- Carries a toy quadcopter's propeller on top and its gear below.
- Datum: the gear's lower face, heights upward.
- Gear: bore 1.52 mm, from 0 to 3.8, pressed on from below after the shaft is in its bearings.
- Bearings: two bronze bushes, bore 2 mm, at 4.1 to 6.6 and 22.9 to 25.4. The shaft goes in from above and must not drop through.
- Propeller: hub from 26.3 up, with a hexagon socket 3.04 mm across flats. It seats on the shaft's end at 31.2 and is held by an M1.6 x 4 screw through a 1 mm floor.
- Peak torque 8 N mm, lift 0.37 N, up to 5,500 rpm. Damp air, knocks on the blades.
- Quantity: 1,200,000 a year.

The propeller needs a shape that drives it, and the shaft needs a stop above the upper bush. A hexagon head, 3 mm across flats and 5.8 mm long, does both. At this volume I head it from wire, since turning a pin from hexagon bar would cut half of the bar away.

The journal is ground to 1.97 mm, which leaves 0.03 mm in the bushes. The foot is smaller, 1.6 mm and knurled, so it passes the bushes and then bites into the gear. The journal's shoulder stops the gear at 3.8 mm.

Torque is no problem: at the foot, 16 x 8 / (π x 1.6³) gives 10 MPa. Wear and knocks decide the steel, so it is a boron bolt steel, hardened, with nickel against rust.

The head is tapped M1.6 to 3.6 mm. The screw reaches 3 mm in, and the drill goes 1 mm deeper than the thread.

The part in OpenSCAD (millimetres):

```openscad
// Rotor shaft. Knurled foot and shoulder for the gear, journal, and a tapped hexagon head for the propeller. Hardened and nickel plated.

$fn = 96;

GEAR_Z = 37.3;
TUBE_TOP_Z = 62.7;
SHAFT_D = 1.97;
KNURL_D = 1.6;
KNURL_L = 3.8;
HEX_AF = 3;
HEX_L = 5.8;
SHAFT_L = TUBE_TOP_Z + HEX_L - GEAR_Z;
PROP_SCREW_D = 1.6;
TAP_DEPTH = 3.6;
TAP_DRILL = 1.25;
TAP_RUNOUT = 1;
eps = 0.01;

// Round hole, d across, from the top of the shaft down to depth.
module top_hole(d, depth) {
    translate([0, 0, SHAFT_L - depth])
        cylinder(d = d, h = depth + eps);
}

module shaft() {
    difference() {
        union() {
            // the journal runs eps into the head
            rotate_extrude()
                polygon([
                    [0, 0],
                    [KNURL_D / 2 - 0.2, 0],
                    [KNURL_D / 2, 0.3],
                    [KNURL_D / 2, KNURL_L - 0.05],
                    [SHAFT_D / 2, KNURL_L + 0.05],
                    [SHAFT_D / 2, SHAFT_L - HEX_L + eps],
                    [0, SHAFT_L - HEX_L + eps]
                ]);
            translate([0, 0, SHAFT_L - HEX_L])
                cylinder(d = HEX_AF / cos(30), h = HEX_L, $fn = 6);
        }
        top_hole(PROP_SCREW_D, TAP_DEPTH);
        top_hole(TAP_DRILL, TAP_DEPTH + TAP_RUNOUT);
    }
}

shaft();
```
